Under a drone's hub, this bracket holds the top of one landing-gear strut.

- Datum: where the strut's axis meets the hub plate's underside, x outboard along the plate.
- Strut: carbon tube, 12 mm outside, leaning 16° outward. Its top end lies 13 mm down the strut from the datum. It must come out for repair.
- An M3 screw comes down through the plate at x = 2. At x = −19 a post above the plate offers an M3 thread from below.
- A second strut stands 53 mm away along the skid, so tools reach only the side facing away from it.
- A battery fills the space inboard of x = −34, from 33 mm below the plate.
- A hard landing pushes the strut's foot, 121 mm outboard, straight up with 59 N.
- 400 a year, plus as many of opposite hand.

The landing tries to lever the bracket off the plate about its outer edge. The post screw, about 27 mm from that edge, then holds 59 × 113 / 27 = 247 N. So a flange reaches inboard to the post, which is firmer than the thin plate alone. At 4 mm thick and 15 mm wide it sees at most 247 × 12.3 / 40 = 76 MPa, well within milled 6061.

The socket is 12 mm in diameter and 21 mm deep, with a 1.5 mm wall. The strut bottoms in it, so landing force does not rely on friction.

An M3 screw across a lug pinches the strut, and its head faces away from the second strut. The 1 mm slit is sawn only through the inboard wall. In a landing the strut presses outward at the mouth, where the wall is whole. The core hole of the upper M3 thread runs on into the socket, which gives the tap room.

The part in OpenSCAD (millimetres):

```openscad
// Strut bracket.

$fn = 96;
eps = 0.01;

LEAD_IN = 0.3;
M3 = 3;
M3_CORE = 2.5;
M3_CLEAR = 3.2;
THREAD_DEPTH = 7;  // blind threads
CORE_DEPTH = 8.5;
HUB_Z = 435;  // underside of the bottom plate: folded arms hang clear of the floor
GEAR_D = 12;
STRUT_L = 420;
LEAN = 16;
PAD_D = 24;
SKID_Z = PAD_D / 2;
TEE_FLOOR = 7;

// strut bracket, along the strut
LEG_W = 15;
LEG_MOUTH = -34;
LEG_ROUND_TO = -10;
LEG_BLEND = 4.2;

// along the plate
LEG_FLANGE_T = 4;
LEG_FLANGE_END = -23.5;
LEG_POST_X = -19;
LEG_SCREW_X = 2;

PINCH_X = -11;
PINCH_Z = -30;
PINCH_W = 10;
PINCH_LUG = 7;
SLIT_W = 1;
SLIT_SAW_D = 32;
SLIT_SAW_END = [-21, -22];
LEG_FLOOR = TEE_FLOOR + STRUT_L - (HUB_Z - SKID_Z) / cos(LEAN);

function turned(p, a) = [p.x * cos(a) - p.y * sin(a), p.x * sin(a) + p.y * cos(a)];

// Rounds the inner corners only.
module blend(r) {
    offset(r = -r) offset(delta = r) children();
}

// The bottom plate's underside, seen from the strut.
module leg_foot() {
    rotate([0, LEAN, 0]) children();
}

// A hole down from the origin, open at the top.
module hole(d, depth) {
    translate([0, 0, -depth]) cylinder(d = d, h = depth + eps);
}

// Socket, foot flange and pinch lug, seen along the skid.
module strut_bracket_side() {
    half = LEG_W / 2;
    slope = tan(LEAN);
    lug_end = PINCH_X - PINCH_LUG / 2;
    armpit = [-half, half * slope - LEG_FLANGE_T / cos(LEAN)];
    lug_top = 2 * PINCH_Z - LEG_MOUTH;
    lug_root = [-half, lug_top - half - lug_end];
    blend(LEG_BLEND)
        polygon([
            [half, LEG_MOUTH],
            [half, -half * slope],
            turned([LEG_FLANGE_END, 0], -LEAN),
            turned([LEG_FLANGE_END, -LEG_FLANGE_T], -LEAN),
            armpit,
            lug_root,
            [lug_end, lug_top],
            [lug_end, LEG_MOUTH]
        ]);
}

// The round socket and its lug, seen along the strut.
module strut_bracket_end() {
    lug = PINCH_LUG / 2 - PINCH_X + 1;  // past the lug's end, which the side view trims
    blend(LEG_BLEND) {
        circle(d = LEG_W);
        translate([-lug, -PINCH_W / 2]) square([lug, PINCH_W]);
    }
}

module body() {
    intersection() {
        rotate([90, 0, 0])
            linear_extrude(2 * LEG_W, center = true) strut_bracket_side();
        union() {
            translate([0, 0, LEG_MOUTH - eps])
                linear_extrude(LEG_ROUND_TO - LEG_MOUTH + 2 * eps) strut_bracket_end();
            translate([-2 * LEG_W, -LEG_W / 2, LEG_ROUND_TO])
                cube([4 * LEG_W, LEG_W, 2 * LEG_W]);
        }
    }
}

module socket() {
    translate([0, 0, LEG_MOUTH - eps]) {
        cylinder(d = GEAR_D, h = LEG_FLOOR - LEG_MOUTH + eps);
        lead_r = GEAR_D / 2 + LEAD_IN + eps;
        cylinder(r1 = lead_r, r2 = 0, h = lead_r);
    }
}

module pinch_screw() {
    rotate([90, 0, 0]) translate([PINCH_X, PINCH_Z, 0]) {
        cylinder(d = M3, h = PINCH_W + 2 * eps, center = true);
        cylinder(d = M3_CLEAR, h = PINCH_W / 2 + eps);
    }
}

module slit() {
    rotate([90, 0, 0])
        linear_extrude(SLIT_W, center = true)
            translate(SLIT_SAW_END) {
                circle(d = SLIT_SAW_D);
                translate([-SLIT_SAW_D / 2, -SLIT_SAW_D]) square(SLIT_SAW_D);
            }
}

difference() {
    body();
    socket();
    pinch_screw();
    slit();
    leg_foot() {
        translate([LEG_SCREW_X, 0, 0]) {
            hole(M3, THREAD_DEPTH);
            hole(M3_CORE, 2 * CORE_DEPTH);  // runs out into the socket
        }
        translate([LEG_POST_X, 0, 0]) hole(M3_CLEAR, 2 * LEG_FLANGE_T);
    }
}
```
